On a wafer elevator's table, a cassette's right foot needs a sideways stop. Coordinates start at the wafers' centre, on the table's top; x right, y to the rear.

The foot's outer face is at x = 72 and its front end at y = -114; its corner may be square. Another part fixes the cassette in y, so the foot's end must keep about 1 mm of air. Sideways the play should be 0.1 mm. Cassette makes differ, so a technician must be able to shift the stop at least 0.5 mm either way and lock it.

The table has M4 threads at (79, -117) and (80, -93), and ends at x = 125 and y = -125. Operators miss by 2 to 3 mm when lowering a cassette. Sideways knocks reach 50 N. It must not scratch or charge the cassette, and the clamping must not slacken over years.

Contact with a plastic cassette calls for a soft, slippery material that does not charge: antistatic acetal, milled.

The guide is an L, 30 × 41 mm and 10 mm high. Its side flank stands at x = 72.1 for the 0.1 mm of play. Its front flank stands at y = -115, 1 mm clear of the foot. A 3 mm chamfer along both top edges catches a cassette that comes down off line. A 7 mm relief hole in the inner corner lets a square foot seat fully.

Acetal creeps under a screw. Both screw positions therefore have reamed 7.5 mm seats for steel sleeves, so the screws clamp metal on metal. The sleeves' wide bores give ±0.75 mm of adjustment. At the front screw a 10.5 mm counterbore, 5 mm deep, sinks the head and leaves its 9 mm washer room to shift.

The model, in CadQuery:

```python
"""Corner guide right."""

import cadquery as cq

WASHER = {3: (7, 3.2, 0.5), 4: (9, 4.3, 0.8), 5: (10, 5.3, 1)}  # ISO 7089: outside, bore, thickness
axis_y = 105
guide_x0, guide_x1, guide_y, guide_l, guide_h, guide_lead = 56, 86, -19, 41, 10, 3
cassette_feet = 144
cassette_heel = 114
side_play, heel_play = 0.1, 1
guide_adjust = 0.75  # each way
guide_w, guide_side, guide_heel = guide_x1 - guide_x0, cassette_feet / 2 + side_play - guide_x0, axis_y - cassette_heel - heel_play - guide_y
guide_r = 1.5
guide_relief_d = 7
guide_relief_in = 2.3
guide_front_screw, guide_rear_screw, guide_front_grip = (79, -12), (80, 12), 5
sleeve_d = 7.5
counterbore = WASHER[4][0] + 2 * guide_adjust


def make_corner_guide_right():
    """Takes the front end of the cassette's right foot; the chamfer leads it in, the relief clears a square corner, and the play in its sleeves sets the width.

    The origin is the guide's front left corner on the table's top, at x = 56, y = -124 from the wafers' centre.
    The constants above count y from 105 in front of that centre (axis_y).
    """
    front_x, front_y = guide_front_screw[0] - guide_x0, guide_front_screw[1] - guide_y
    rear_x, rear_y = guide_rear_screw[0] - guide_x0, guide_rear_screw[1] - guide_y
    guide = (
        cq.Workplane("XY")
        .polyline([(0, 0), (guide_w, 0), (guide_w, guide_l), (guide_side, guide_l), (guide_side, guide_heel), (0, guide_heel)])
        .close()
        .extrude(guide_h)
        .edges(cq.selectors.NearestToPointSelector((guide_side, guide_heel, guide_h / 2)))
        .fillet(guide_r)
    )
    # the top edges along the cassette's foot
    guide = guide.edges(
        cq.selectors.BoxSelector((1, guide_heel - 1, guide_h - 1), (guide_side + 1, guide_l - 1, guide_h + 1))
    ).chamfer(guide_lead)
    return (
        guide.copyWorkplane(cq.Workplane("XY", origin=(0, 0, guide_h)))
        .pushPoints([(guide_side - guide_relief_in, guide_heel + guide_relief_in)])
        .hole(guide_relief_d)
        .copyWorkplane(cq.Workplane("XY", origin=(0, 0, guide_h)))
        .pushPoints([(front_x, front_y)])
        .cboreHole(sleeve_d, counterbore, guide_h - guide_front_grip)
        .copyWorkplane(cq.Workplane("XY", origin=(0, 0, guide_h)))
        .pushPoints([(rear_x, rear_y)])
        .hole(sleeve_d)
    )


result = make_corner_guide_right()
```
